In a four-dial cable lock, this piece sits behind each locking ring, passes the pull along the stack and carries the dial's click spring. Take the face against the ring as datum. The disc slides on an 11.75 mm tube but must not turn. Two lugs on the tube, 2 and 3 mm wide and reaching 6.7 mm from the axis, lie at 90° on either side of the teeth, from 0.45 to 4.05 mm behind the datum. Seen from the ring with the teeth at the top, the 2 mm lug is on the right. The teeth are 4 mm wide and reach 7.9 mm. The disc's own dial has a bore of about 20.8 mm. The ring behind bears at 4.5 mm, or a 17 mm spring on the first disc. When the code is changed the disc moves back 2.3 mm into the next dial, which begins 4.55 mm behind the datum; its opening is 18.85 mm and may lie 0.4 mm off centre. The spring is 0.6 mm wire, a bow of 8.4 mm radius with two noses pointing out level with the lugs. The load is 1 kN along the axis; 400,000 are made a year.

The disc backs a loaded ring, so it is metal, and its shape suits a straight-pull zinc casting that is only tumbled afterwards.

It has two diameters. A 20.5 mm flange, 2 mm thick, fills its own dial, and an 18.6 mm hub, 2.5 mm long, can enter the next one. A 0.4 mm chamfer on the hub leads it in when that dial sits off centre. After the 2.3 mm stroke the flange still stops short of the neighbour.

The bore has recesses for both lugs and a 4.9 mm passage for the teeth. Its draft makes it narrowest in the flange, which stays on the lugs through the whole stroke.

The spring lies in a seat 1 mm deep, open at the rim for its noses, and a 0.7 mm groove holds the middle of the bow. The seat ends 4.4 mm past the centre, so the face beside the teeth stays full to carry the pull.

CAD program (FreeCAD, mm):

```python
"""Push disc, built from the hub's end at z = 0; the brief's datum is the flange face at z = 4.5. The teeth lie toward +x."""

import FreeCAD as App
import Part
from FreeCAD import Vector
from math import asin, cos, degrees, radians, sin, sqrt, tan

PITCH = 7.5
CLICK_APEX, CLICK_FLANK = 11.45, 38  # grooves for the click spring
PLAY, RING_BORE = 0.25, 12  # running fits, and the bore of all that goes over the tube
TOOTH_TOP = 7.9
GATE_W = 4.9
LUG_WIDTHS = (2, 3)
LUG_TOP = 6.7
RING_D = 18.6
RING_T = 3
DISC_D, DISC_T, HUB_L, HUB_LEAD = 20.5, PITCH - RING_T, 2.5, 0.4
SEAT_DEEP, SEAT_CORE_D, SEAT_END, PINCH_W = 1, 15.4, 4.4, 1.6
WIRE_D = 0.6
NOSE_R = 1.2
NOSE_BEND = 80
NOSE_AT = CLICK_APEX - 0.1 - (NOSE_R + WIRE_D / 2) / cos(radians(CLICK_FLANK))
BOW_R = NOSE_AT * cos(radians(NOSE_BEND / 2)) + NOSE_R
DRAFT = 1.2


def keyhole(passage, bore=RING_BORE, grow=0):
    """The opening that goes over the tube, the teeth and the lugs."""
    gate, lug = TOOTH_TOP + 0.3, LUG_TOP + PLAY
    radius, corner = bore / 2 + grow, 0.5 + grow
    mid = corner * (1 - sqrt(0.5))
    # direction, width and reach of each arm, counterclockwise
    arms = (
        (90, LUG_WIDTHS[1] + PLAY, lug),
        (270, LUG_WIDTHS[0] + PLAY, lug),
        (360, passage, gate),
    )
    edges = []
    start = degrees(asin((passage / 2 + grow) / radius))
    for turn, width, reach in arms:
        side, end = width / 2 + grow, reach + grow
        foot = sqrt(radius**2 - side**2)
        half = degrees(asin(side / radius))
        along = Vector(cos(radians(turn)), sin(radians(turn)), 0)
        across = Vector(-along.y, along.x, 0)
        p = [
            along * x + across * y
            for x, y in (
                (foot, -side),
                (end - corner, -side),
                (end - mid, -side + mid),
                (end, -side + corner),
                (end, side - corner),
                (end - mid, side - mid),
                (end - corner, side),
                (foot, side),
            )
        ]
        edges += [
            Part.makeCircle(radius, Vector(0, 0, 0), Vector(0, 0, 1), start, turn - half),
            Part.makeLine(p[0], p[1]),
            Part.Arc(p[1], p[2], p[3]).toShape(),
            Part.makeLine(p[3], p[4]),
            Part.Arc(p[4], p[5], p[6]).toShape(),
            Part.makeLine(p[6], p[7]),
        ]
        start = turn + half
    return Part.Wire(edges)


def disc_bore():
    """Narrowest at the flange, which stays on the lugs through the whole reset stroke."""
    wide = keyhole(GATE_W, grow=DISC_T * tan(radians(DRAFT)))
    narrow = keyhole(GATE_W).translated(Vector(0, 0, DISC_T))
    return Part.makeLoft([narrow, wide], True, True)


wall, lean = BOW_R + WIRE_D / 2 + 0.15, radians(NOSE_BEND / 2)

# leads the hub into the next dial on the reset stroke
lead = Part.makeCone(RING_D / 2 - HUB_LEAD, RING_D / 2, HUB_LEAD)
hub = Part.makeCylinder(RING_D / 2, HUB_L - HUB_LEAD, Vector(0, 0, HUB_LEAD))
flange = Part.makeCylinder(DISC_D / 2, DISC_T - HUB_L, Vector(0, 0, HUB_L))
disc = lead.multiFuse([hub, flange])

# Seat of the click spring, open at the rim for its two noses
floor = DISC_T - SEAT_DEEP
end_y = (wall - SEAT_END * sin(lean)) / cos(lean)
bow_start = Vector(-wall * sin(lean), -wall * cos(lean), floor)
bow_end = Vector(-wall * sin(lean), wall * cos(lean), floor)
outline = Part.Wire(
    [
        # the full face beside the teeth carries the pull
        Part.makeLine(Vector(SEAT_END, -end_y, floor), Vector(0, -wall / cos(lean), floor)),
        Part.makeLine(Vector(0, -wall / cos(lean), floor), bow_start),
        Part.Arc(bow_start, Vector(-wall, 0, floor), bow_end).toShape(),
        Part.makeLine(bow_end, Vector(0, wall / cos(lean), floor)),
        Part.makeLine(Vector(0, wall / cos(lean), floor), Vector(SEAT_END, end_y, floor)),
        Part.makeLine(Vector(SEAT_END, end_y, floor), Vector(SEAT_END, -end_y, floor)),
    ]
)
seat = Part.Face(outline).extrude(Vector(0, 0, SEAT_DEEP))
seat = seat.cut(Part.makeCylinder(SEAT_CORE_D / 2, SEAT_DEEP, Vector(0, 0, floor)))
# a narrow groove holds the middle of the bow
pinch = Part.makeBox(
    4 * WIRE_D, PINCH_W, SEAT_DEEP, Vector(-BOW_R - 2 * WIRE_D, -PINCH_W / 2, floor)
)
groove = Part.makeBox(
    WIRE_D + 0.1, PINCH_W, SEAT_DEEP, Vector(-BOW_R - (WIRE_D + 0.1) / 2, -PINCH_W / 2, floor)
)
seat = seat.cut(pinch).fuse(groove).removeSplitter()

result = disc.cut(seat).cut(disc_bore())
Part.show(result)
```
